We need 50,000 a year of the piece that locks two tubes of an indoor lamp stand at any height. Its datum is the upper end of the outer tube, 25.4 mm across, on which it stays for good; a 22.225 mm tube slides through it. A cam lever closes the lock: its M4 draw rod crosses 8.5 mm above the datum and 20.2 mm from the tubes' axis, and pulls 1.2 mm between a 12 mm washer and a nut, on faces 13 mm apart. Shut, the lock must hold 27 N down the inner tube; open, the tube must run freely. Guides 23.6 mm across ride up inside the outer tube, and have to be stopped here.

One moulding does both jobs: the lower half grips the outer tube and the upper half is the lock. Glass-filled nylon, PA6-GF30, is stiff enough to clamp and springs open again.

The upper bore is 22.425 mm, 0.2 mm over the inner tube. The slit must therefore narrow by π × 0.2 = 0.6 mm before it grips, and the cam gives 1.2 mm. The lower seat is 25.5 mm wide, and the step between the bores overlaps the guides by 0.6 mm a side and stops them.

A slit about 2.4 mm wide at the rod runs the full 34 mm height. A second one, 1.2 mm wide, crosses the front half level with the tube's end. Without it the lever would have to bend the half that is already clamped.

An M3 screw 10.5 mm below the datum draws the lower half tight, with its nut in a hexagonal pocket. The wall is about 2.8 mm round the seat.

The model, in OpenSCAD:

```openscad
// Large collar. Its origin is the top of the outer tube k; the lugs point to +x.

$fn = 96;
eps = 0.01;

DRAFT = 0.6;
M3_HOLE = 3.4;
M4_HOLE = 4.2;
M3_AF = 5.5;
TUBE_D = [25.4, 22.225, 19.05, 15.875];
COLLAR_H = 34;
COLLAR_WALL = 2.8;
SLIT = 2.4;
SLIDE_PLAY = 0.2;
SEAT_PLAY = 0.1;
COLLAR_SLIT = [[0, 0.2 - SLIT / 2], [40, -0.2 - SLIT / 2], [40, SLIT / 2 + 0.2], [0, SLIT / 2 - 0.2]];
CROSS_SLIT = 1.2;
LUG_W = 13;
LUG_OUT = 7.5;
LUG_END = 5.8;
BOLT_Z = 8.5;
BOLT_LUG = 15;
SCREW_Z = -10.5;
SCREW_LUG = 10;
SCREW_POCKET = 2.4;
k = 0;

r = TUBE_D[k] / 2;
half = COLLAR_H / 2;
bore = (TUBE_D[k + 1] + SLIDE_PLAY) / 2;
seat = r + SEAT_PLAY / 2;
out = r + COLLAR_WALL;
x = r + LUG_OUT;

// centre of the circle through three points
function arc_centre(a, b, c) =
    let (p = b - a, q = c - a, pp = p * p, qq = q * q)
    a + [q.y * pp - p.y * qq, p.x * qq - q.x * pp] / (2 * cross(p, q));

// points of a shallow arc from a through b to c, bulging to +x
function arc(a, b, c, steps = 24) =
    let (
        m = arc_centre(a, b, c),
        radius = norm(a - m),
        start = atan2(a.y - m.y, a.x - m.x),
        end = atan2(c.y - m.y, c.x - m.x)
    )
    [
        a,
        for (i = [1 : steps - 1])
            let (angle = start + (end - start) * i / steps)
            m + radius * [cos(angle), sin(angle)],
        c
    ];

// rounded rectangle in the XZ plane, extruded by depth each way; taper > 0 narrows it
module drafted(size, fillet, depth, taper) {
    for (side = [-1, 1])
        hull()
            for (i = [-1, 1], j = [-1, 1])
                translate([i * (size.x / 2 - fillet), 0, j * (size.y / 2 - fillet)])
                    rotate([side * 90, 0, 0])
                        cylinder(h = depth, r1 = fillet, r2 = fillet - depth * tan(taper));
}

module body() {
    rotate_extrude()
        polygon(concat(
            arc([out - 0.5, -half], [out, -5], [out - 1.4, half]),
            [[0, half], [0, -half]]
        ));
}

module lug(z, high) {
    translate([(x + LUG_END) / 2, 0, z])
        drafted([x + LUG_END, high], 2.5, LUG_W / 2, 2 * DRAFT);
}

// frees the cam's jaws from the half that grips the outer tube
module cross_slit() {
    translate([x, 0, 0])
        drafted([2 * (x - r / 4) + CROSS_SLIT, CROSS_SLIT], CROSS_SLIT / 2, out + 1, -DRAFT);
}

module lug_hole(z, hole) {
    translate([x, 0, z])
        rotate([90, 0, 0])
            cylinder(h = LUG_W + 2 * eps, d = hole, center = true);
}

module nut_pocket() {
    translate([x, LUG_W / 2 + eps, SCREW_Z])
        rotate([90, 0, 0])
            rotate(30)
                cylinder(h = SCREW_POCKET + eps, d = (M3_AF + 0.1) / cos(30), $fn = 6);
}

module collar() {
    difference() {
        union() {
            body();
            lug(BOLT_Z, BOLT_LUG);
            lug(SCREW_Z, SCREW_LUG);
        }

        translate([0, 0, -eps])
            cylinder(h = half + 2 * eps, r = bore);
        translate([0, 0, -half - eps])
            cylinder(h = half + eps, r = seat);
        linear_extrude(COLLAR_H + 2 * eps, center = true)
            polygon(COLLAR_SLIT);

        cross_slit();

        lug_hole(BOLT_Z, M4_HOLE);
        lug_hole(SCREW_Z, M3_HOLE);
        nut_pocket();
    }
}

collar();
```
